- Purpose: closes the floor of a well in a foam drone's roof, carries the autopilot there and gives the roof cover something firm to screw to.
- Datum: x from the centreline, y aft from the wing's leading edge, z up from the ground.
- The well: x ±57, y 66 to 178, corners of 8 mm radius. It is open below and has no ledge; the tray's walls are glued to its foam. The roof above it falls from about z 282 to 278.
- Autopilot: 44 x 72 x 14, 45 g, centred at y 134 on a soft pad 3 mm thick. Its top must stay below z 290.
- Leads rise from below on both sides of it, at x 31 to 39 and y 113 to 144.
- Cover: four M3 x 10 screws at x ±49. Its bosses land at z 277 (y 78) and z 274 (y 166), and the screws reach 5 mm below that.
- Keep above z 262; leads run underneath.
- Loads: 4 g, and the pull of the screws. 300 a year.

Foam holds no screw, so the tray brings its own threads into the roof. It is a shallow sintered PA12 box with floor and walls of 1.1 mm. At 4 g the autopilot weighs under 2 N, so thin walls are enough, and sintering makes the curved rim and the bosses without a mould.

The underside lies at z 270. Floor, pad and autopilot then end at z 288.1, under the limit. The rim follows the roof 0.5 mm below it, so the cover lies on the roof and not on the tray's edge.

Four blocks, joined to the side walls, rise to the cover's seats. Each has a 4 mm hole for a melted-in M3 insert. The holes go through the floor, because at the rear the screws reach 1 mm beyond it.

Two slots of 24 x 60, from x 26 to 50, let the leads up right beside the autopilot.

The part in CadQuery (millimetres):

```python
"""Autopilot tray."""

import math
import cadquery as cq


def sin(degrees):
    return math.sin(math.radians(degrees))


def cos(degrees):
    return math.cos(math.radians(degrees))


WALL = 1.1  # sintered nylon shells
M3_INSERT = (4, 4)
WING_Z, INCIDENCE, BLUNT_EDGE = 256, 3.2, 3
ROOT = (0, 302, 36, 12)
SPAR_Z = 8.5  # height of the wing's cable way, in the wing's own frame
LOOM_Y = 130


def foil(u, thick, camber):
    """Upper and lower height of the four-digit wing section at the fraction u of its chord."""
    half = 5 * thick * (0.2969 * u ** 0.5 - 0.126 * u - 0.3516 * u ** 2 + 0.2843 * u ** 3 - 0.1036 * u ** 4) + BLUNT_EDGE / 2 * u
    middle = camber * (1 - ((u - 0.4) / (0.4 if u < 0.4 else 0.6)) ** 2)
    return middle + half, middle - half


def plain(y, top, keel, half, roundness=0):
    """A hull row without a wing fairing."""
    return y, top, keel, half, half, top - 0.18 * (top - keel), top - 0.3 * (top - keel), roundness


def winged(y, top, keel, half, reach):
    """A hull row whose fairing runs out into the wing's root section."""
    return y, top, keel, half, reach, *(WING_Z - y * sin(INCIDENCE) + z for z in foil(y / ROOT[1], *ROOT[2:])), 0


POD_END = 432
POD_ROWS = [plain(-205, 264, 122, 75), plain(-170, 268, 120, 77), plain(-135, 271, 118.5, 78.5), plain(-102, 273, 118, 79), (-70, 275, 118, 79, 80, 249, 231, 0),
            (-42, 277, 118, 78.5, 86, 254, 238, 0), (-18, 278.5, 118.5, 78, 101, 258, 244, 0), (0, 279.5, 119, 77.5, 124, 263, 247, 0),
            winged(18, 280.5, 119.5, 77, 146), winged(42, 281.5, 120, 76.5, 158), winged(75, 282, 121, 76, 160), winged(120, 281, 123, 75, 160), winged(165, 279, 126, 73.5, 160),
            winged(210, 275, 132, 70.5, 160), winged(250, 270, 143, 64, 158), winged(282, 265, 156, 56.5, 147), (302, 261, 164, 52, 122, 241.5, 236, 0),
            (315, 258.5, 169, 48.5, 95, 241, 233, 0), (330, 255.5, 174, 45, 72, 240, 229, 0), (352, 251, 181, 41, 54, 238, 224, 0.1), (380, 245, 188, 34, 39, 234, 220, 0.35),
            (408, 240, 194, 26, 27, 230, 218, 0.7), plain(POD_END, 235.5, 198.5, 18.5, 1), plain(452, 231, 203, 12, 1)]
COVER_SCREWS = [(78, 277), (166, 274)]
COVER_SCREW_X = 49
WELL_X, WELL_Y, WELL_Z = 57, (66, 178), 270


def bspline(poles):
    """A clamped cubic spline with evenly spaced knots, from its poles."""
    p = [cq.Vector(*pole) for pole in poles]
    knots = [
        p[0],
        p[1] * (1 / 4) + p[2] * (7 / 12) + p[3] * (1 / 6),
        *((p[i] + p[i + 1] * 4 + p[i + 2]) * (1 / 6) for i in range(2, len(p) - 4)),
        p[-4] * (1 / 6) + p[-3] * (7 / 12) + p[-2] * (1 / 4),
        p[-1],
    ]
    return cq.Edge.makeSpline(
        knots,
        tangents=[(p[1] - p[0]) * 3, (p[-1] - p[-2]) * 3],
        parameters=[float(i) for i in range(len(knots))],
        scale=False,
    )


def hull_wire(y, top, keel, half, reach, upper, lower, roundness):
    flare, crown, side = reach - half, top - upper, lower - keel
    bare = max(1 - flare / 75, 0)
    boxy = [(0, top), (0.35 * half, top - 0.01 * half), (0.68 * half, top - 0.1 * crown - 0.01 * half), (0.92 * half + 0.35 * flare, upper + 0.55 * bare * crown), (reach, upper), (reach, lower),
            (half + 0.15 * flare, lower - 0.15 * bare * side), (half, lower - 0.25 * side), (half, keel + 0.35 * side), (0.8 * half, keel + 0.07 * side), (0.35 * half, keel + 0.01 * half), (0, keel)]
    oval = [(0, 1), (0.116, 1), *((1.02 * sin(a), 1.02 * cos(a)) for a in range(20, 180, 20)), (0.116, -1), (0, -1)]
    poles = [(x + roundness * (u * half - x), y, z + roundness * ((top + keel + v * (top - keel)) / 2 - z)) for (x, z), (u, v) in zip(boxy, oval)]
    back = [(-x, y, z) for x, y, z in poles[::-1]]
    return cq.Wire.assembleEdges([bspline(poles), bspline(back)])


def hull(rows):
    return cq.Solid.makeLoft([hull_wire(*row) for row in rows])


def rounded_block(x, y, z, width, length, height, radius):
    """A block with rounded upright edges, standing on z."""
    return (
        cq.Workplane("XY", origin=(x, y, z))
        .rect(width, length)
        .extrude(height)
        .edges("|Z")
        .fillet(radius)
    )


LOOM = LOOM_Y * cos(INCIDENCE) + SPAR_Z * sin(INCIDENCE)
COVER_POINTS = [(x, y, seat) for y, seat in COVER_SCREWS for x in (COVER_SCREW_X, -COVER_SCREW_X)]

middle = sum(WELL_Y) / 2
length = WELL_Y[1] - WELL_Y[0]
skin = cq.Workplane(obj=hull(POD_ROWS)).translate((0, 0, -0.5))
tray = rounded_block(0, middle, WELL_Z, 2 * WELL_X, length, 30, 8).intersect(skin)
tray = tray.cut(
    rounded_block(0, middle, WELL_Z + WALL, 2 * (WELL_X - WALL), length - 2 * WALL, 30, 8 - WALL)
)

for x, y, seat in COVER_POINTS:
    boss = cq.Workplane("XY", origin=(x + math.copysign(1.5, x), y, WELL_Z)).rect(12, 9).extrude(seat - WELL_Z)
    bore = cq.Workplane("XY", origin=(x, y, WELL_Z)).circle(M3_INSERT[0] / 2).extrude(15, both=True)
    tray = tray.union(boss).cut(bore)

# the looms' ways
for x in (38, -38):
    tray = tray.cut(rounded_block(x, LOOM - 6, WELL_Z, 24, 60, WALL, 6))

result = tray
```
